The robot's head is a wide camera bar that turns 30° either way. You are designing the upright spindle that carries it.

Zero is where the neck's two axes cross, and heights go up from there. A mitre gear drives you from below: bore 12 with a flat 1 deep toward the rear, back face at 28, and the bore may be filled down to 12. Two bearings, 20 x 32 x 7, are stacked from 28 to 42 in a block whose top is also at 42; it nods 30° either way with you, but doesn't turn. The bar's flat underside is at 56. It has two clearance holes for M4 screws from above, 22 mm left and right and 5 mm behind the axis. Its cable hole is 12.5 across, 4 mm behind the axis.

Three camera cables, 3 mm each, must pass up the middle. The drive gives 10 N m rated and 20 peak. It runs indoors, and we build ten a year.

Three 3 mm cables side by side fit a circle of about 6.5, so the spindle has a 7 mm bore from end to end. That leaves a tube of 12 by 7 in the gear: 20 N m gives 16 × 20,000 × 12 / (π × (12⁴ − 7⁴)) = 67 MPa of shear, and more beside the flat. I use 7075-T6, turned in one piece.

The bore's two mouths have a round of 1 mm, since a square edge would chafe the cables. At the lower one they bend and rub whenever the head nods or turns. The upper one moves with the bar, but there the cables must lean back over the edge into the bar's hole, since the bar covers the front 1.25 mm of the bore.

The journal is 20.01, a light press for both inner rings. They are held between a shoulder of 23 at the top and the gear's back below. The gear slides on with 0.04 mm of play and is bonded with retaining compound, so no ring or nut is needed. Each bearing may be 0.12 mm narrow, so a journal that ended at 28 could stop the gear 0.24 mm short of the lower ring. Mine ends at 28.3, and the gear's seat and flat run up to there; the gear is bonded hard against the lower ring. The shoulder stands 1 mm proud, and the flange above it turns clear of the block by that much.

The flange is 56 across and 13 thick. That gives the bar a broad seat and the two M4 threads their 8 mm, with the drill's end still inside the metal. Its lower edge is bevelled 4.

The model, in OpenSCAD:

```openscad
// Head post.

$fn = 180;

FIT = 0.04;
M4_PITCH = 0.7;
eps = 0.01;

NECK_BLOCK_TOP = 42;
GEAR_BACK = 28;
JOURNAL_END = GEAR_BACK + 0.3;   // the gear stops on the lower ring, even if both bearings are narrow
POST_TOP_Z = 56;
GEAR_SEAT = (12 - FIT) / 2;
HEAD_SCREWS = [for (x = [-22, 22]) [x, 5]];

POST_BOTTOM_Z = 12;
BORE = 3.5;          // radius
MOUTH_ROUND = 1;

top = NECK_BLOCK_TOP;

function arc(centre, r, from, to, steps = 16) =
    [for (i = [0:steps]) let (a = from + (to - from) * i / steps) centre + r * [cos(a), sin(a)]];

// A thread at its major diameter, drilled three pitches deeper.
module tap(m, pitch, depth) {
    translate([0, 0, -depth])
        cylinder(d = m, h = depth + eps);
    translate([0, 0, -depth - 3 * pitch])
        cylinder(d = m - pitch, h = depth + 3 * pitch + eps);
}

module post() {
    // the bore's mouths are rounded for the cables
    rotate_extrude()
        polygon(concat(
            arc([BORE + MOUTH_ROUND, POST_BOTTOM_Z + MOUTH_ROUND], MOUTH_ROUND, 180, 270),
            [
                [5.5, POST_BOTTOM_Z],
                [GEAR_SEAT, POST_BOTTOM_Z + 0.5],
                [GEAR_SEAT, JOURNAL_END],
                [9.5, JOURNAL_END],
                [10.005, JOURNAL_END + 0.5],
                [10.005, top],
                [11.5, top],
                [11.5, top + 1],
                [24, top + 1],
                [28, top + 5],
                [28, POST_TOP_Z]
            ],
            arc([BORE + MOUTH_ROUND, POST_TOP_Z - MOUTH_ROUND], MOUTH_ROUND, 90, 180)
        ));
}

difference() {
    post();

    // flat on the gear seat
    translate([-6, GEAR_SEAT - 1, POST_BOTTOM_Z - eps])
        cube([12, 7 - (GEAR_SEAT - 1), JOURNAL_END - POST_BOTTOM_Z + eps]);

    for (p = HEAD_SCREWS)
        translate([p[0], p[1], POST_TOP_Z])
            tap(4, M4_PITCH, 8);
}
```
